This part carries one 14500 cell on the circuit board of a small robot car. Datum: the board's top face and the middle of the cell; x runs along the cell, plus end at -x.

- Cell: 50 x 14.2 mm nominal, 13.7 to 14.5 across, 19.5 g, axis 9.7 mm up. Its plus nub is 5 mm across and 1.2 high.
- A second holder stands alongside, 15.8 mm between axes.
- At each end a sprung contact, 6 mm wide and 0.25 thick, has its foot at x = 28 to 28.25 and is soldered through the board by a tail 1.5 mm wide. Its shoulders, 1.6 mm up, then hold the holder down. It must stand upright until it is soldered. Without a cell its nose reaches in to x = 24.2.
- Board holes: 2 mm, on the centreline at x = -17 and 12.
- Other solder tails stand on the board under the holder's +y edge, at x = -25.1 to -21.5. They need a space 1.6 mm high, in to y = 4.65.
- A cover lies 21 mm up.

The cell goes in by hand and stays in when the car is knocked. A reversed cell must not reach the contact at the plus end. 8,000 a year.

The cell goes in by hand and must stay, so the holder snaps over it and must flex: PA6, injection moulded at this volume.

Three fingers 0.98 mm thick hook over the cell. The deepest barb overlaps the fattest cell by 0.95 mm; over about 9 mm of free length that strains the root by 1.5 x 0.98 x 0.95 / 9.2² = 1.65%, which nylon takes. Two fingers stand on one side and one between them on the other, so neighbours interleave at 15.8 mm. Windows under the barbs let the mould open without slides.

Two ribs at the plus end have their faces at x = -23.8, 0.4 mm ahead of the contact's nose. The 6.4 mm between them passes the nub, but not a flat end.

Saddles cut to 14.6 mm take the fattest cell. A sill 7 mm high and two guides behind it leave 0.28 mm at the floor, and 0.32 at the guides' top, for each contact's 0.25 mm foot. Pegs of 1.8 mm enter the two 2 mm board holes; as these are uneven, the holder can't go on backwards. Plus and minus are moulded on the floor.

The part in build123d (millimetres):

```python
"""Cell holder. The plus end lies toward -x."""

from math import radians, sqrt, tan
from build123d import *

ON_BASE = (Align.CENTER, Align.CENTER, Align.MIN)
HANGING = (Align.CENTER, Align.CENTER, Align.MAX)
DRAFT = 0.75
CELL_D = 14.2
CELL_L = 50
NUB_L = 1.2
CELL_H = 9.7
HOLDER_L, HOLDER_W, HOLDER_H, HOLDER_END, HOLDER_SLOT = 57.4, 15.4, 17.6, 2.8, 6.4
HOLDER_SHOULDER = [(7.5, 11.5), (6.3, 16), (4.6, HOLDER_H)]
HOLDER_FLOOR, HOLDER_SIDE, HOLDER_SIDE_H, SADDLE_T, SADDLE_XS = 1.6, 1.3, 3.8, 1.2, (-21, -6, 6, 21)
PEG_D = 1.8
PEG_L = 2.2
PEGS = [(-17, 0), (12, 0)]
BAY_D, TROUGH_W, ARCH_X, ARCH_L, ARCH_DEEP = 14.6, 14.9, -23.3, 3.6, 2.8  # the bay takes the largest AA size, 14.5
KEY_X, KEY_T, KEY_H, KEY_LEAD = CELL_L / 2 - NUB_L, 1.2, 14, 2  # two ribs at the plus end, between which only the nub passes
MARK_X, MARK_L, MARK_W, MARK_H = 13.5, 4.5, 0.9, 0.3  # plus and minus on the floor
FINGER_Y, FINGER_T, FINGER_H, BARB_W, BARB_WINDOW, BARB_TIP = 7.28, 0.98, 11.7, 5, 2.5, 0.5
FINGERS = [(-16, 1, 10, 0.8), (16, 1, 10, 0.8), (0, -1, 20, 0.35)]
CONTACT_X = 28
CONTACT_T = 0.25
GUIDE_T, GUIDE_GAP, GUIDE_H, SILL_T, SILL_W, SILL_H = 1, 4.4, 4, 1, 2.4, 7  # they hold the contact upright while it is soldered


def barb_section(depth):
    """A barb that reaches so far over the cell; its underside is tangent to the cell."""
    y, back = CELL_D / 2 - depth, FINGER_Y + 0.4
    up = sqrt((CELL_D / 2) ** 2 - y ** 2)
    top, outside = CELL_H + up + BARB_TIP, FINGER_Y + FINGER_T - FINGER_H * tan(radians(0.5))
    with BuildSketch(Plane.YZ) as barb:
        Polygon((y, CELL_H + up), (back, CELL_H + up - (back - y) * y / up), (back, FINGER_H), (outside, FINGER_H),
                (y + 2 * BARB_TIP, top), (y + BARB_TIP / 2, top), align=None)
    return barb.sketch


def finger_place(x, side):
    return Pos(x, 0, 0) * Rot(0, 0, 90 - side * 90)


def holder_windows():
    """Windows through which the mould reaches the barbs, and an arch over the solder tails on the board."""
    blades = []
    for x, side, _, depth in FINGERS:
        barb = barb_section(depth)
        with BuildPart() as blade:
            with BuildSketch():
                with Locations((0, FINGER_Y + 0.2)):
                    Rectangle(BARB_W + 0.3, BARB_WINDOW, align=(Align.CENTER, Align.MAX))
            extrude(amount=barb.vertices().sort_by(Axis.Y)[0].Z, taper=0.5)
            extrude(barb, amount=BARB_W, both=True, mode=Mode.SUBTRACT)
        blades.append(finger_place(x, side) * blade.part)
    with BuildPart() as windows:
        add(blades)
        with Locations((ARCH_X, TROUGH_W / 2, 0)):
            Box(ARCH_L, 2 * ARCH_DEEP, HOLDER_FLOOR, align=ON_BASE)
    return windows.part


def holder_finger(wide, depth):
    """It snaps over the cell."""
    barb = barb_section(depth)
    with BuildPart() as finger:
        with BuildSketch():
            with Locations((0, FINGER_Y)):
                Rectangle(wide, FINGER_T, align=(Align.CENTER, Align.MIN))
        extrude(amount=FINGER_H, taper=0.5)
        extrude(barb, amount=BARB_W / 2, both=True)
    return finger.part


end_x, half, trough = HOLDER_L / 2 - HOLDER_END / 2, HOLDER_W / 2, TROUGH_W / 2
back_x, guide_w = CONTACT_X + CONTACT_T, (HOLDER_SLOT - GUIDE_GAP) / 2 + 1
windows = holder_windows()
fingers = [finger_place(x, side) * holder_finger(wide, depth) for x, side, wide, depth in FINGERS]
# The cell's shoulder stops on these ribs, short of the contact. The flat end of a reversed cell touches only them
with BuildPart() as keys:
    with BuildSketch():
        with Locations((-KEY_X, 0)):
            Rectangle(end_x - KEY_X, HOLDER_SLOT + 2 * KEY_T + 0.3, align=(Align.MAX, Align.CENTER))
    extrude(amount=KEY_H + KEY_LEAD, taper=0.5)
    chamfer(keys.edges().group_by(Axis.Z)[-1].sort_by(Axis.X)[-1], KEY_LEAD)
with BuildPart() as holder:
    # End walls with sloping shoulders
    with BuildSketch():
        with GridLocations(2 * end_x, 0, 2, 1):
            Rectangle(HOLDER_END, HOLDER_W + 2)
    extrude(amount=HOLDER_H, taper=0.5)
    with BuildSketch(Plane.YZ):
        Polygon((half, 0), *HOLDER_SHOULDER, *[(-y, z) for y, z in reversed(HOLDER_SHOULDER)], (-half, 0), align=None)
    extrude(amount=HOLDER_L, both=True, mode=Mode.INTERSECT)
    add(keys.part)
    # Trough
    with BuildSketch(Plane.YZ) as section:
        wall = [(trough, 0), (trough - 0.05, HOLDER_SIDE_H), (trough - HOLDER_SIDE, HOLDER_SIDE_H), (trough - HOLDER_SIDE - 0.05, HOLDER_FLOOR)]
        Polygon(*wall, *[(-y, z) for y, z in reversed(wall)], align=None)
        fillet(section.vertices().group_by(Axis.Y)[1], 0.5)
    extrude(amount=HOLDER_L / 2 - 0.1, both=True)
    # A slot in each end wall takes the contact. Its foot stands between a sill and two low guides, and the leg above is free to spring
    with BuildSketch(Plane.YZ.offset(-HOLDER_L)):
        with Locations((0, HOLDER_FLOOR)):
            Trapezoid(HOLDER_SLOT, HOLDER_H, 90.5, align=(Align.CENTER, Align.MIN))
    extrude(amount=2 * HOLDER_L, mode=Mode.SUBTRACT)
    with GridLocations(HOLDER_L, 0, 2, 1):
        Box(HOLDER_L - 2 * CONTACT_X, SILL_W, 3 * HOLDER_FLOOR, mode=Mode.SUBTRACT)
    with BuildSketch():
        with GridLocations(2 * back_x + GUIDE_T, GUIDE_GAP + guide_w, 2, 2):
            Rectangle(GUIDE_T, guide_w)
    extrude(amount=GUIDE_H, taper=0.5)
    with BuildSketch():
        with GridLocations(2 * CONTACT_X - SILL_T, 0, 2, 1):
            Rectangle(SILL_T, SILL_W)
    extrude(amount=SILL_H, taper=0.5)
    # Saddles under the cell
    with BuildSketch(Plane.XY.offset(HOLDER_FLOOR)):
        with Locations([(x, 0) for x in SADDLE_XS]):
            Rectangle(SADDLE_T, TROUGH_W - HOLDER_SIDE)
    extrude(amount=HOLDER_SIDE_H - HOLDER_FLOOR, taper=DRAFT)
    with Locations((0, 0, CELL_H + (BAY_D - CELL_D) / 2)):
        Cylinder(BAY_D / 2, 2 * (KEY_X - 1), rotation=(0, 90, 0), mode=Mode.SUBTRACT)
    # Plus and minus
    with BuildSketch(Plane.XY.offset(HOLDER_FLOOR)):
        with GridLocations(2 * MARK_X, 0, 2, 1):
            Rectangle(MARK_L, MARK_W)
        with Locations((-MARK_X, 0)):
            Rectangle(MARK_W, MARK_L)
    extrude(amount=MARK_H)
    # Two fingers on one side and one between them on the other, so that holders can stand side by side
    add(fingers)
    add(windows, mode=Mode.SUBTRACT)
    # Pegs locate it on the board
    with Locations(PEGS):
        Cylinder(PEG_D / 2, PEG_L, align=HANGING)
    chamfer(holder.edges().group_by(Axis.Z)[0], 0.3)

result = holder.part
```
